The control cabinet of a welding machine needs a bottom, through which the mains cord, a bundle of cables and the plug of a hand-held operator's unit enter.

- Shell: 1.5 mm sheet, 480 mm wide and 330 mm deep outside, corners rounded to 3 mm. Datum: the middle of its back face.
- Two mounting ears of the back sheet run on downward past the floor.
- Entries: a grommet for a 64 mm hole, an M25 cable gland and a 22 mm panel socket.
- Inside, the mains switch is 10 mm left of the middle. Terminal strips, 54 mm deep from the datum, lie 30 to 180 mm to the right, just above the floor.
- The operator plugs in from the front.
- Dusty air; ten a year.

These leads enter from below, where dust doesn't settle, so the floor is a flat sheet with three holes.

It has the shell's outline and lies against its lower edge, which gives an outside seam to weld. At the back it starts 1.5 mm forward, the thickness of the back sheet, so that the ears can pass.

Each hole is placed by what it feeds. The M25 gland's hole, 25.5 mm, is on the middle line, nearly below the mains switch. The 64 mm hole is 75 mm to the right, below the terminal strips but 160 mm forward, so its cables rise in front of them. About 32 mm of sheet remains between these two. The socket's hole, 22.5 mm, is 130 mm to the left and 230 mm forward, nearest to the operator's hand.

DC01, 1.5 mm thick, matches the shell for welding. The laser cuts outline and holes together.

The part in OpenSCAD (millimetres):

```openscad
// Cabinet floor: x to the right, y up, z forward from the shell's back face.
//
// The origin is 210.75 mm straight below the middle of that face, at half the floor's thickness.

$fn = 96;

SHEET = 1.5;
CABINET_W = 480;
CABINET_D = 330;
CABINET_PORT_AT = [75, 160];  // x and z, as for the other holes
PORT_HOLE = 64;
MAINS_GLAND_THREAD = 25;
MAINS_GLAND_AT = [0, 175];
PENDANT_SOCKET_AT = [-130, 230];
DOOR_HOLE = 22.5;

module cabinet_roof_outline() {
    radius = 2 * SHEET;
    offset(r = radius) offset(delta = -radius)
        translate([-CABINET_W / 2, SHEET])
            square([CABINET_W, CABINET_D - SHEET]);
}

module cabinet_floor() {
    rotate([90, 0, 0])
        linear_extrude(height = SHEET, center = true)
            difference() {
                cabinet_roof_outline();
                translate(CABINET_PORT_AT) circle(d = PORT_HOLE);
                translate(MAINS_GLAND_AT) circle(d = MAINS_GLAND_THREAD + 0.5);
                translate(PENDANT_SOCKET_AT) circle(d = DOOR_HOLE);
            }
}

cabinet_floor();
```
